In a tunable vacuum capacitor this part carries the moving electrodes, closes the lower end of a water-filled bellows and hangs from a lifting sleeve. Zero is the bellows' lower end; up is positive.

- Bellows: 72 mm outside, with a 3 mm cuff to braze; it extends upward
- Sleeve: 23.95 mm in diameter, its end at −8. Water leaves it through holes between 2 and 10, which must stay open
- Five electrodes hang down, with bores of 84.3, 96.3, 108.3, 120.3 and 132.3 mm at the seat and 84, 96, 108, 120 and 132 mm below it. Their upper ends lie at 16, 19, 22, 25 and 28
- Fixed electrodes stand between them and reach 4 mm short of those levels; leave that gap free
- The sleeve pulls up with 1,600 N, against 4 bar between water and vacuum
- 35 kV peak to the fixed side
- 300 a year

The bellows ends below the electrodes' seats, so the plate becomes a cup with a stepped brim. It is turned from OFHC copper, which conducts the current and takes the brazes, with the electrodes' seats cut in one chucking to keep them concentric.

Five bosses, 84.2 to 132.2 mm across and 3 mm high, centre the electrodes with 0.1 mm of play. Each electrode stops against the next step, which puts it at its level. The brim is 138 mm across.

The well is 75 mm wide, narrowing to 72.1 mm for the cuff. The 82 mm hub around it clears the first electrode by 1 mm a side. The floor is 12 mm thick, with an 8 mm deep socket for the sleeve. About 7 mm of that is brazed between the chamfers: π × 24 × 7 = 528 mm², so 1,600 N gives 3 MPa.

Outer corners have radii of 1 and 2 mm to limit the field.

CAD program (FreeCAD, mm):

```python
"""Moving plate. Here z = 0 is its underside; the bellows' lower end, the brief's zero, is at z = 12."""

import FreeCAD as App
import Part
from FreeCAD import Vector

BRAZE_PLAY = 0.1
BREAK = 0.5
WALL = 1
GAP = 2
TIP_GAP = 4
CYLINDER_H = 48
FIRST_D = 86
PAIRS = 5
MOVING_DS = [FIRST_D + 4 * (WALL + GAP) * i for i in range(PAIRS)]
STEP = 3
FLOOR_Z = 19
SKIM = 0.3
MOVING_Z, MOVING_D, MOVING_H, MOVING_R, HUB_D = 43, 138, 44, 2, 82
WELL_D, WELL_FLOOR, REGISTER_H, SOCKET_FLOOR = 75, 12, 3, 4  # seats of the bellows' cuff and the sleeve
HUB_H = FLOOR_Z + TIP_GAP + CYLINDER_H - STEP - MOVING_Z
BELLOWS_D = 72
STEM_D = 24


def disc(diameter, z, height):
    """Makes a disc upward from z."""
    return Part.makeCylinder(diameter / 2, height, Vector(0, 0, z))


def rims(piece, *places):
    """The circular edges at each (diameter, z)."""
    return [e for e in piece.Edges if isinstance(e.Curve, Part.Circle)
            and any(abs(2 * e.Curve.Radius - d) + abs(e.Curve.Center.z - z) < 0.001 for d, z in places)]


p = disc(HUB_D, 0, HUB_H)
steps = [disc(d - 2 * WALL + SKIM - BRAZE_PLAY, HUB_H + i * STEP, STEP) for i, d in enumerate(MOVING_DS)]
plate = disc(MOVING_D, HUB_H + PAIRS * STEP, MOVING_H - HUB_H - PAIRS * STEP)
p = p.multiFuse(steps + [plate]).removeSplitter()
p = p.cut(disc(WELL_D, WELL_FLOOR + REGISTER_H, MOVING_H))
p = p.cut(disc(BELLOWS_D + BRAZE_PLAY, WELL_FLOOR, REGISTER_H))
p = p.cut(disc(STEM_D, SOCKET_FLOOR, WELL_FLOOR)).removeSplitter()
p = p.makeFillet(MOVING_R, rims(p, (HUB_D, 0), (MOVING_D, MOVING_H), (WELL_D, MOVING_H)))
p = p.makeFillet(WALL, rims(p, (MOVING_D, HUB_H + PAIRS * STEP)))
p = p.makeChamfer(BREAK, rims(p, (STEM_D, WELL_FLOOR)))

result = p
Part.show(result)
```
